Inside the hull of a tracked robot, something has to hold the inner end of each wheel axle and slide with it when the track is tensioned. Datum: the axle's centre, on the wall's inner face.

The axle comes through a slot in the 3 mm wall and ends in an M10 x 1.5 stud that reaches 21 mm in. It is turned from outside with 15 N m, and so clamps the wall. Two M5 shoulder screws, 31 mm to each side at axle height, run in slots of the wall and keep the part in place while the axle is out. The track is tensioned by an M6 x 50 screw, 45 mm below the axle and 10 mm from the wall, parallel to the travel. Its tip bears on a fixed flange 53 mm from the axle toward the robot's middle. The travel is 8 mm each way, and the hull's floor and roof are 59 mm below and above.

All four corners of the robot need one, 400 a year; one shape for all would be welcome.

The part is a nut, a slide and a screw bracket in one. I cut an L from 20 mm 6061-T6 plate by laser: a bar of 84 x 26 mm with a 16 mm wide leg that reaches 52 mm below the axle.

The thickness comes from the M10 thread. At 15 N m the stud pulls about 15 / (0.2 x 0.01) = 7.5 kN, and some 17 mm of engaged thread spreads that well in aluminium. It also puts the M6 hole in the middle of the leg with 7 mm of metal on each side.

The leg stands at the end toward the flange. At the inner end of the travel it is still 3 mm clear. Pushing 45 mm below the axle tries to tip the block, and the two M5 screws, 62 mm apart, resist that.

Both faces are alike: the holes go right through, and the M10 hole has a lead-in at each end. Turned over, the same block serves the opposite corner with its leg down. The inside corner and the two at the far end have a 6 mm radius.

The model, in build123d:

```python
"""Inner block. Alike on both faces, so that it serves all four corners with its leg down."""

from build123d import *

INNER_BLOCK, INNER_BLOCK_T, INNER_LEG, INNER_R = (84, 26), 20, (16, 52), 6
BLOCK_GUIDE_X = 31
INNER_SCREW_H = -45
STUD_D = 10
STUD_LEAD = 0.5

tail, edge = -INNER_BLOCK[0] / 2, INNER_BLOCK[1] / 2
with BuildPart() as block:
    with BuildSketch() as outline:
        Rectangle(*INNER_BLOCK)
        with Locations((tail, 0)):
            Rectangle(*INNER_LEG, align=(Align.MIN, Align.MAX))
        fillet(outline.vertices().filter_by(lambda v: v.X > tail + 1 and v.Y > -edge - 1), INNER_R)
    extrude(amount=INNER_BLOCK_T)
    Hole(STUD_D / 2)  # M10
    chamfer(block.edges().filter_by(GeomType.CIRCLE).filter_by(lambda e: e.is_closed), STUD_LEAD)
    with GridLocations(2 * BLOCK_GUIDE_X, 0, 2, 1):
        Hole(5 / 2)  # M5
    with Locations(Plane((tail, INNER_SCREW_H, INNER_BLOCK_T / 2), z_dir=(-1, 0, 0))):
        Hole(6 / 2, INNER_LEG[0])  # M6

result = block.part
```
